A band saw stands on four leaning sheet panels. This part closes them at the top and carries the machine. Datum: the centre of its upper face; x right, y rearward, z up.
- The panels lean inward at 5 degrees. At z = -28 mm they measure 510.3 x 398.3 mm outside, with corners of 25 mm radius. Their upper edges lie at z = -10 mm.
- The front and rear walls have holes of 7.6 x 6.8 mm at x = ±165 and ±210 mm, z = -28 mm.
- The saw's feet have 9 mm holes at x = ±138 mm, y = -156 and -6 mm.
- A stiffener, 476 x 50 mm, lies flat underneath along y = -6 mm.
- Load: 95 kg of saw and 25 kg of work, or 1,180 N.
- Dry, dusty room; 3,000 a year.

The top has to fit over a tapered box with round corners and hold it together. I draw it as one lid from 2 mm DC01 sheet, so the corners close without seams, and 3,000 a year can carry the press tool.

The skirt is 45 mm deep and leans at the panels' own 5 degrees. It lies flat against them, and the saw's weight pushes it further on to the taper instead of hanging only on the bolts. Its inside corners have the panels' 25 mm radius. The upper edge is rounded to 8 mm outside.

Eight square holes of 6.6 mm, four in front and four behind, take M6 carriage bolts. The square stops the bolt from turning, so one spanner inside the stand tightens it. The holes sit 28 mm below the face, which leaves 17 mm from their centres to the skirt's edge. Four 9 mm holes in the face take the saw's M8 bolts.

CAD program (FreeCAD, mm):

```python
"""Stand top. The origin lies on the floor, 625 below the centre of the upper face; SAW_BOLT_YS count from the blade's plane, which lies STAND_Y in front of that centre."""

import math
import FreeCAD as App
import Part
from FreeCAD import Vector

SIDES = (1, -1)
STAND_HEIGHT, STAND_Y, SPLAY = 625, 134, 5
STAND_HALF_X, STAND_HALF_Y, STAND_CORNER = 306, 250, 25  # at the panels' lower edge
PANEL_BOTTOM = 16
TOP_T, TOP_SKIRT, TOP_EDGE = 2, 45, 8
TOP_BOLT_XS, TOP_BOLT_Z, BOLT_SQUARE = (165, 210), 597, 6.6
SAW_FOOT_X = 138
SAW_BOLT_YS = (-22, 128)
SAW_BOLT_HOLE = 9
LEAN = math.tan(math.radians(SPLAY))
SLANT = 1 / math.cos(math.radians(SPLAY))
SAW_BOLTS = [(hand * SAW_FOOT_X, y) for hand in SIDES for y in SAW_BOLT_YS]


def stand_half(z, inset=0):
    """Half width and half depth of the stand at a height, a sheet thickness inset."""
    lost = (z - PANEL_BOTTOM) * LEAN + inset * SLANT
    return STAND_HALF_X - lost, STAND_HALF_Y - lost


def splayed(low, high, section):
    """A block whose sides lean; section gives its ends (x0, x1, y0, y1) at a height."""
    foot, head = section(low), section(high)
    front = Part.makePolygon([
        Vector(foot[0], -STAND_HEIGHT, low),
        Vector(foot[1], -STAND_HEIGHT, low),
        Vector(head[1], -STAND_HEIGHT, high),
        Vector(head[0], -STAND_HEIGHT, high),
        Vector(foot[0], -STAND_HEIGHT, low),
    ])
    side = Part.makePolygon([
        Vector(-STAND_HEIGHT, foot[2], low),
        Vector(-STAND_HEIGHT, foot[3], low),
        Vector(-STAND_HEIGHT, head[3], high),
        Vector(-STAND_HEIGHT, head[2], high),
        Vector(-STAND_HEIGHT, foot[2], low),
    ])
    along_y = Part.Face(front).extrude(Vector(0, 2 * STAND_HEIGHT, 0))
    along_x = Part.Face(side).extrude(Vector(2 * STAND_HEIGHT, 0, 0))
    return along_y.common(along_x)


def slanted_edges(shape):
    return [edge for edge in shape.Edges if edge.BoundBox.ZLength > 0.9 * edge.Length]


def top_bolt_seats(side):
    y = side * stand_half(TOP_BOLT_Z, -TOP_T)[1]
    square_to_panel = App.Rotation(Vector(1, 0, 0), -side * (90 - SPLAY))
    return [App.Placement(Vector(hand * x, y, TOP_BOLT_Z), square_to_panel) for hand in SIDES for x in TOP_BOLT_XS]


TOP_BOLT_SEATS = top_bolt_seats(-1) + top_bolt_seats(1)


def stand_top_body(inset, skirt=TOP_SKIRT):
    def section(z):
        x, y = stand_half(z, inset - TOP_T)
        return -x, x, -y, y

    body = splayed(STAND_HEIGHT - skirt, STAND_HEIGHT - inset, section)
    body = body.makeFillet(STAND_CORNER + TOP_T - inset, slanted_edges(body))
    top_face = max(body.Faces, key=lambda face: face.CenterOfMass.z)
    return body.makeFillet(TOP_EDGE - inset, top_face.Edges)


top = stand_top_body(0).cut(stand_top_body(TOP_T))

for place in TOP_BOLT_SEATS:
    hole = Part.makeBox(BOLT_SQUARE, BOLT_SQUARE, 12, Vector(-BOLT_SQUARE / 2, -BOLT_SQUARE / 2, -6))
    top = top.cut(hole.transformed(place.toMatrix()))

for x, y in SAW_BOLTS:
    top = top.cut(Part.makeCylinder(SAW_BOLT_HOLE / 2, TOP_T, Vector(x, y - STAND_Y, STAND_HEIGHT - TOP_T)))

result = top
Part.show(result)
```
